When a mining robot raises its boom, by up to 45°, gravel spilt from the digger rolls back along the deck toward an open circuit board. Something must stop it.

- Stones measure up to 20 mm.
- Datum: the middle of the guard's rear face, on the deck. Forward is toward the digger.
- The board is 76 mm wide. It reaches from 21 mm left to 55 mm right of the datum, and its front edge is 45 mm behind.
- Leads rise from about 60 mm right of the datum, and must not be touched.
- The deck is 2 mm sheet, open below for nuts, and free for 65 mm forward.
- One a year.

Rolling stones need only a low wall, so the guard is one folded L of 2 mm 5052-H32, laser-cut with its two holes. The upright is 46 mm high, more than twice the largest stone, so a second one can't easily climb over the first.

It is 100 mm wide, 50 mm each way, which keeps it 10 mm from the leads on the right. The last 5 mm of the board on that side stay uncovered. That is a compromise, and a stone could still reach this edge.

The foot points forward and is 26 mm deep. Two M4 bolts go through 4.5 mm holes, 70 mm apart and 16 mm from the rear face, clear of the bend's 2 mm inside radius. The upper corners are rounded to 6 mm, as hands work beside them.

The part in CadQuery (millimetres):

```python
"""Spill guard. Stands before the driver board, and stops what rolls back from the drum."""

import cadquery as cq

LEFT, RIGHT = -1, 1
SIDES = (LEFT, RIGHT)
CLEAR = {2: 2.4, 3: 3.4, 4: 4.5, 5: 5.5, 6: 6.6, 8: 9.0}  # ISO 273 medium
DECK_T = 2
GUARD_W = 100
GUARD_H = 46
GUARD_FOOT = 26
GUARD_CORNER = 6
GUARD_BOLT = (35, 16)


def folded(height, foot, thickness, radius):
    """The section of a bent sheet."""
    outer = radius + thickness
    return (
        cq.Workplane("YZ")
        .moveTo(0, height)
        .lineTo(0, outer)
        .tangentArcPoint((outer, 0), relative=False)
        .lineTo(foot, 0)
        .lineTo(foot, thickness)
        .lineTo(outer, thickness)
        .tangentArcPoint((thickness, outer), relative=False)
        .lineTo(thickness, height)
        .close()
    )


piece = (
    folded(GUARD_H, GUARD_FOOT, DECK_T, DECK_T)
    .extrude(GUARD_W / 2, both=True)
    .edges("|Y")
    .edges(">Z")
    .fillet(GUARD_CORNER)
    .copyWorkplane(cq.Workplane("XY", origin=(0, 0, DECK_T)))
    .pushPoints([(way * GUARD_BOLT[0], GUARD_BOLT[1]) for way in SIDES])
    .hole(CLEAR[4])
)

result = piece
```
